- One half of the outer casing of a humanoid's upper arm, on the −y side of the arm's middle plane. The other half meets it there.
- Datum: the shoulder's centre; x to the back, z up.
- Frame inside: two plates 46 mm wide, outer faces 28 mm from the middle, with M3 threads at (8, −200) and (8, −300).
- An actuator and loops of cable move between and in front of the plates.
- A servo fills the arm above z −132.
- The elbow axis is at z −405. The forearm folds forward by 120°.
- A 7 mm lead leaves at the back, at z −205.
- Room: the chest's side is 135 mm from the arm's middle.
- Load: knocks and handling only.
- Two a year, one on each arm.

Two shells a year cannot pay for a mould, so this half is printed in nylon powder, sanded and painted. PA12 takes knocks without cracking.

The outside is a faceted body up to 66 mm from the middle, which leaves space for the cable loops and stays well clear of the chest. Flat facets are easy to sand. The wall is 2.5 mm.

Two hollow bosses grow from the skin to the frame plate. Each has a 4 mm floor that takes the M3 screw's head deep inside, so only two small holes show.

The shell is open at the top, toward the servo, and at the bottom. Its lower edge climbs from z −396 at the back to −267 in front, to let the forearm fold. A 14 mm port at the back lets the lead out; half of it lies in each shell, so the lead can be laid in before closing. The halves stop 0.1 mm short of the middle, to allow for paint.

CAD program (FreeCAD, mm):

```python
"""Arm shell A."""

import math
from itertools import combinations

import FreeCAD as App
import Part
from FreeCAD import Vector

THIN = 3.04
CLEAR = {3: 3.4, 4: 4.5, 5: 5.5, 6: 6.6, 8: 9, 10: 11, 12: 13.5}
WALL = 2.5
BOSS_FLOOR = 4
BUTTON_HEAD = {3: (5.7, 1.65), 4: (7.6, 2.2), 5: (9.5, 2.75), 6: (10.5, 3.3), 8: (14, 4.4)}  # ISO 7380
MEDIUM = dict(side=50, length=70, corner=5, flange=38, out=18, pilot=10, dowel=(4, 13), proud=5, mount=28, screw=4, deep=8, sockets=[(-12, -12), (12, -12)])
ARM_MOUNTS = [(8, -200), (8, -300)]
ARM_CORNERS = [(-46, 35, -138), (6, 62, -138), (75, 35, -126), (73, 38, -265), (8, 66, -275), (49, 40, -397), (16, 52, -362), (-33, 52, -332), (-83, 18, -268), (-67, 18, -200), (-36, 55, -140)]
ARM_PORT_Z = -205
ARM_SIDE = [(-90, -143), (10, -142), (80, -127), (80, -392), (48, -396), (16, -358), (-33, -328), (-90, -258)]
BACK = Vector(1, 0, 0)
SIDE = {-1: Vector(0, -1, 0), 1: Vector(0, 1, 0)}


def rod(d, z0, z1, at, way):
    return Part.makeCylinder(d / 2, z1 - z0, at + way * z0, way)


def facets(corners):
    """The planes of the convex body through the corners and their mirror images."""
    points, found = [Vector(x, side * y, z) for x, y, z in corners for side in (-1, 1)], []
    middle = sum(points, Vector()) * (1 / len(points))
    for a, b, c in combinations(points, 3):
        normal = (b - a).cross(c - a)
        if normal.Length > 1e-6:
            normal.normalize()
            normal = normal * math.copysign(1, normal.dot(a - middle))
            height = normal.dot(a)
            if all(normal.dot(p) < height + 1e-6 for p in points) and all(normal.dot(n) < 0.999999 for _, n in found):
                found.append((a, normal))
    return found


def gem(planes, inset=0.0, open_to=()):
    """A block trimmed to the planes, moved in by inset; facets that look toward open_to are left untrimmed."""
    solid = Part.makeBox(1600, 1600, 1600, Vector(-800, -800, -800))
    for point, normal in planes:
        if all(normal.dot(Vector(*way).normalize()) < 0.8 for way in open_to):
            outside = Part.makeBox(4000, 4000, 4000, Vector(-2000, -2000, 0))
            outside.Placement = App.Placement(point - normal * inset, App.Rotation(Vector(0, 0, 1), normal)) * outside.Placement
            solid = solid.cut(outside).Solids[0]
    return solid


def side_prism(corners, side):
    """The side outline, from just off the middle out to one side."""
    points = [Vector(x, 0.1 * side, z) for x, z in corners]
    return Part.Face(Part.makePolygon(points + points[:1])).extrude(Vector(0, 400 * side, 0))


def bosses(shell, skin, points, seat, screw, side):
    """Hollow bosses from the open shell's skin to the frame at `seat` from the middle, each for one screw."""
    head = BUTTON_HEAD[screw][0] + 1
    way = SIDE[side]
    for x, z in points:
        at = Vector(x, 0, z)
        shell = shell.fuse(skin.common(rod(head + 2 * WALL, seat, seat + 200, at, way))).removeSplitter()
        shell = shell.cut(rod(head, seat + BOSS_FLOOR, 300, at, way))
        shell = shell.cut(rod(CLEAR[screw], seat - 1, 300, at, way))
    return shell


side = -1

planes = facets(ARM_CORNERS)
skin = gem(planes)
shell = skin.cut(gem(planes, WALL, [(0, 0, 1), (-0.6, 0, -1)]))
shell = shell.cut(rod(14, 60, 90, Vector(0, 0, ARM_PORT_Z), BACK))  # the forearm's lead leaves here
shell = bosses(shell, skin, ARM_MOUNTS, MEDIUM["side"] / 2 + THIN, 3, side)
shell = shell.common(side_prism(ARM_SIDE, side))

result = shell.removeSplitter()
Part.show(result)
```
